Three of the robot's drives need a gear that bridges the gap between motor pinion and wheel. One design must serve all of them, four to a robot, which makes 600 a year.

It runs on a bought double-row ball bearing, 25 x 52 x 20.6 mm, on a fixed stub whose 32 mm collar stands against the bearing's upper face. Take that face as the datum. The mating teeth are module 3, 20°. Those of the wheels reach from 2.4 mm above the datum to 22.6 mm below it, and those of the pinions up to 1 mm further. The partners are a 26-tooth pinion at 99 mm and an 84-tooth wheel at 186 mm; in one drive it also meets its own twin at 120 mm.

The worst tooth force is 3.4 kN at each mesh, and it reverses. Lubrication is semi-fluid grease.

All three centre distances agree on one answer: 40 teeth of module 3, with a pitch circle of 120 mm and a tip circle of 126 mm.

An idler's teeth are loaded on both flanks in every turn. With 3.4 kN on a 25 mm face, the root sees about 117 MPa each way. I choose case-hardening steel 16MnCr5 for a hard flank over a tough core.

The bearing's outer ring is pressed into a bore that is 0.025 mm under size and 22.6 mm deep. Above it, a lip 2.4 mm high with a 46 mm opening stops the ring, and puts the teeth level with their partners. The opening clears the stub's 32 mm collar by 7 mm all round.

About 30 mm of solid steel lies between bore and tooth roots, so the body stays a plain disc with no web to machine. The blank is turned, hobbed and hardened, and the bearing's bore is ground last.

The model, in CadQuery:

```python
"""Idler. z = 0 is the gear's upper face; the datum, the bearing's upper face, lies at z = -2.4."""

import math
import cadquery as cq

LIGHT_PRESS = 0.025


def polar(r, angle):
    return r * math.cos(math.radians(angle)), r * math.sin(math.radians(angle))


MODULE, BACKLASH, FACE_WIDTH = 3, 0.06, 25
IDLER_TEETH = 40
BEARING_OUTSIDE, BEARING_WIDTH = 52, 20.6


def teeth(body, count):
    """Involute outline, 20 degrees, with a tooth on +x."""
    pitch, angle = MODULE * count / 2, math.radians(20)
    base, tip, root = pitch * math.cos(angle), pitch + MODULE, pitch - 1.25 * MODULE

    def half(r):
        a = math.acos(min(base / r, 1))
        return math.degrees((math.pi * MODULE / 2 - BACKLASH) / (2 * pitch) + math.tan(angle) - angle - math.tan(a) + a)

    middle, step = (base + tip) / 2, 360 / count
    body = body.moveTo(*polar(root, -half(root)))
    for k in range(count):
        mid = k * step
        body = (
            body.lineTo(*polar(base, mid - half(base)))
            .threePointArc(polar(middle, mid - half(middle)), polar(tip, mid - half(tip)))
            .threePointArc(polar(tip, mid), polar(tip, mid + half(tip)))
            .threePointArc(polar(middle, mid + half(middle)), polar(base, mid + half(base)))
            .lineTo(*polar(root, mid + half(root)))
            .threePointArc(polar(root, mid + step / 2), polar(root, mid + step - half(root)))
        )
    return body.close()


def make_idler():
    seat = (BEARING_OUTSIDE - LIGHT_PRESS) / 2
    lip = (BEARING_OUTSIDE - 6) / 2
    shoulder = -FACE_WIDTH + BEARING_WIDTH + 2
    edge = 0.5

    # The (radius, z) line of the bore, with its edges broken.
    bore = (
        cq.Workplane("XZ")
        .polyline([
            (0, -FACE_WIDTH),
            (seat + edge, -FACE_WIDTH),
            (seat, -FACE_WIDTH + edge),
            (seat, shoulder),
            (lip + edge, shoulder),
            (lip, shoulder + edge),
            (lip, -edge),
            (lip + edge, 0),
            (0, 0),
        ])
        .close()
        .revolve(360, (0, 0), (0, 1))
    )
    gear = teeth(cq.Workplane("XY", origin=(0, 0, -FACE_WIDTH)), IDLER_TEETH).extrude(FACE_WIDTH)
    return gear.cut(bore)


result = make_idler()
```
